A servo motor's rotor goes in through an 80 H7 bore in the rear bracket. This part then fills that bore, carries the rear bearing and takes the encoder. Heights are from the bracket's back face, positive to the rear.

- Bearing: 47 mm outside, 14 mm wide, from -24 to -10. Its outer ring must slide under a wave washer (40.1 x 46.9 mm, 2 mm high when fitted, 130 N) but not creep round.
- Radial load: 330 N.
- Bracket: four M4 threads at 44 mm radius, at 0° and every 90° on.
- Encoder: seats at +7 on a 39.98 mm spigot, 3.5 mm long, with M4 screws at 43.5 mm radius, at 40°, 140°, 225° and 315°.
- A wire grommet with a 7.2 mm head stands at 46.5 mm radius, at 157.5°.
- Everything behind the bracket stays within 50 mm radius.
- Around 90 °C; 30,000 a year.

Three fits must share one axis: bracket bore, bearing and encoder. I die cast the part in A380 and turn the 79.98 mm spigot, the 47 H7 seat and the 40 H7 encoder bore in one chucking.

The 40 mm bore runs on to -8, where it leaves a 3.5 mm shoulder in the 47 mm seat. The wave washer rests there, 2 mm behind the bearing. A groove at -15, 2 mm wide and 1.25 mm deep, takes a 1.5 mm O-ring. Squeezed by 0.25 mm, it grips the outer ring against turning but lets it slide.

The flange is 97 mm across and 7 mm thick, so that it covers both screw circles and puts the encoder at +7. From the motor side it is hollowed to a 4 mm web with six ribs, which brings the casting's walls closer together. They are still not even: about 3.5 mm round the bearing, but 7 mm at the rim and 7.5 mm round the encoder bore, where pores are likeliest. A notch 8 mm wide clears the grommet.

The part in FreeCAD (millimetres):

```python
"""Bearing holder."""

import FreeCAD as App
import Part
from FreeCAD import Vector
from math import cos, radians, sin, tan

STOCK = 0.6  # on the machined faces of die castings
REAR_BEARING = (20, 47, 14, 28.6)
HOLDER_BORE_D = 80
HOLDER_SCREW_R = 44
GROMMET_R = 46.5
GROMMET_ANGLE = 157.5
HOLDER_D, HOLDER_T, HOLDER_SPIGOT = 97, 7, 7
PILOT_LEAD = 0.6  # chamfer of a bore that takes a spigot: it clears the R0.4 at the spigot's root
REAR_BEARING_BACK, WAVE_GAP = -10, 2
REAR_BEARING_FACE = REAR_BEARING_BACK - REAR_BEARING[2]
HOLDER_NOSE = REAR_BEARING_FACE - 0.5
CREEP_RING_AT = -15
CREEP_GROOVE = (1.25, 2)
ENCODER_PILOT_D = 40
EAR_R = 43.5
EAR_ANGLES = (40, 140, 225, 315)
CLEAR = {3: 3.4, 4: 4.5, 5: 5.5}


def polar(r, angle):
    return r * cos(radians(angle)), r * sin(radians(angle))


def ring_of(r, start, count=4):
    return [polar(r, start + 360 * k / count) for k in range(count)]


def section(corners):
    """The half section (r, z) of a round body, through corners (r, z) or (r, z, radius)."""
    points = [Vector(c[0], 0, c[1]) for c in corners]
    count = len(points)
    bends = []
    for i, corner in enumerate(corners):
        p = points[i]
        if len(corner) == 2:
            bends.append((p,))
            continue
        radius = corner[2]
        before = (points[i - 1] - p).normalize()
        after = (points[(i + 1) % count] - p).normalize()
        half = before.getAngle(after) / 2
        reach = radius / tan(half)
        middle = p + (before + after).normalize() * (radius / sin(half) - radius)
        bends.append((p + before * reach, middle, p + after * reach))
    edges = []
    for i, bend in enumerate(bends):
        if len(bend) == 3:
            edges.append(Part.Arc(*bend).toShape())
        edges.append(Part.LineSegment(bend[-1], bends[(i + 1) % count][0]).toShape())
    return Part.Face(Part.Wire(edges))


def revolved(corners):
    return section(corners).revolve(Vector(0, 0, 0), Vector(0, 0, 1), 360)


def rectangle(x, length, width, z):
    """A rectangle centred at x on the X axis."""
    u, v = length / 2, width / 2
    return Part.makePolygon([Vector(x - u, -v, z), Vector(x + u, -v, z), Vector(x + u, v, z),
                             Vector(x - u, v, z), Vector(x - u, -v, z)])


def slot(x, length, width, z):
    """A slot along the X axis, with length between the centres of its ends."""
    a, b, r = x - length / 2, x + length / 2, width / 2
    return Part.Wire([
        Part.LineSegment(Vector(a, -r, z), Vector(b, -r, z)).toShape(),
        Part.Arc(Vector(b, -r, z), Vector(b + r, 0, z), Vector(b, r, z)).toShape(),
        Part.LineSegment(Vector(b, r, z), Vector(a, r, z)).toShape(),
        Part.Arc(Vector(a, r, z), Vector(a - r, 0, z), Vector(a, -r, z)).toShape(),
    ])


HOLDER_SCREWS = ring_of(HOLDER_SCREW_R, 0)
EARS = [polar(EAR_R, a) for a in EAR_ANGLES]
HOLDER_SEAT = REAR_BEARING_BACK + WAVE_GAP
HOLDER_SPIGOT_D, CREEP_GROOVE_D = HOLDER_BORE_D - 0.02, REAR_BEARING[1] + 2 * CREEP_GROOVE[0]


def holder_casting():
    """The bearing holder as it leaves the die, which parts at its back face."""
    seat, pilot, spigot, back = REAR_BEARING[1] / 2, ENCODER_PILOT_D / 2, HOLDER_BORE_D / 2, HOLDER_T + STOCK
    body = revolved([(pilot - 0.8, back), (HOLDER_D / 2, back), (HOLDER_D / 2 - 0.25, -STOCK), (spigot + 0.6, -STOCK, 1), (spigot + 0.35, -HOLDER_SPIGOT), (spigot - 3.4, -HOLDER_SPIGOT, 1),
                     (spigot - 4, 3, 1.5), (seat + 4.2, 3, 1.5), (seat + 3.3, HOLDER_NOSE - STOCK), (seat - 0.25, HOLDER_NOSE - STOCK), (seat - 0.9, HOLDER_SEAT - STOCK, 0.8),
                     (pilot - 0.25, HOLDER_SEAT - STOCK)])

    draft = 2 * 9 * tan(radians(2.5))
    rib = Part.makeLoft([rectangle(32, 12, 3.2, 4), rectangle(32, 12 - draft, 3.2 - draft, 4 - 9)], True, True)
    ribs = [rib.rotated(Vector(0, 0, 0), Vector(0, 0, 1), 60 * k) for k in range(6)]
    casting = body.multiFuse(ribs).removeSplitter()

    # notch for the grommet
    depth = HOLDER_T + 2 * STOCK
    draft = 2 * depth * tan(radians(2))
    notch = Part.makeLoft([slot(GROMMET_R + 3, 6, 8, back), slot(GROMMET_R + 3, 6, 8 + draft, back - depth)], True, True)
    return casting.cut(notch.rotated(Vector(0, 0, 0), Vector(0, 0, 1), GROMMET_ANGLE))


HOLDER_OUTSIDE = [(HOLDER_SPIGOT_D / 2 - 0.6, -HOLDER_SPIGOT), (HOLDER_SPIGOT_D / 2, 0.6 - HOLDER_SPIGOT), (HOLDER_SPIGOT_D / 2, 0), (HOLDER_D / 2 + 2, 0)]
HOLDER_INSIDE = [(REAR_BEARING[1] / 2 + 0.8, HOLDER_NOSE), (REAR_BEARING[1] / 2, HOLDER_NOSE + 0.8), (REAR_BEARING[1] / 2, HOLDER_SEAT), (ENCODER_PILOT_D / 2, HOLDER_SEAT),
                 (ENCODER_PILOT_D / 2, HOLDER_T + 1)]
HOLDER_LEAD = [(ENCODER_PILOT_D / 2 + PILOT_LEAD, HOLDER_T), (ENCODER_PILOT_D / 2 - 1, HOLDER_T - PILOT_LEAD - 1)]

holder = holder_casting()
holder = holder.common(Part.makeCylinder(HOLDER_D, HOLDER_T - HOLDER_NOSE, Vector(0, 0, HOLDER_NOSE)))
holder = holder.cut(revolved([*HOLDER_OUTSIDE, (HOLDER_D / 2 + 2, -HOLDER_SPIGOT)]))
holder = holder.cut(revolved([(0, HOLDER_NOSE), *HOLDER_INSIDE, (0, HOLDER_T + 1)]))
holder = holder.cut(revolved([(0, HOLDER_T), *HOLDER_LEAD, (0, HOLDER_LEAD[1][1])]))
holder = holder.cut(Part.makeCylinder(CREEP_GROOVE_D / 2, CREEP_GROOVE[1], Vector(0, 0, CREEP_RING_AT - CREEP_GROOVE[1] / 2)))
for x, y in HOLDER_SCREWS:
    holder = holder.cut(Part.makeCylinder(CLEAR[4] / 2, HOLDER_T + 0.1, Vector(x, y, -0.1)))
for x, y in EARS:
    holder = holder.cut(Part.makeCylinder(2, HOLDER_T + 0.1, Vector(x, y, -0.1)))
    holder = holder.cut(Part.makeCone(0, 2.3, 2.3, Vector(x, y, HOLDER_T - 2.3)))

result = holder
Part.show(result)
```
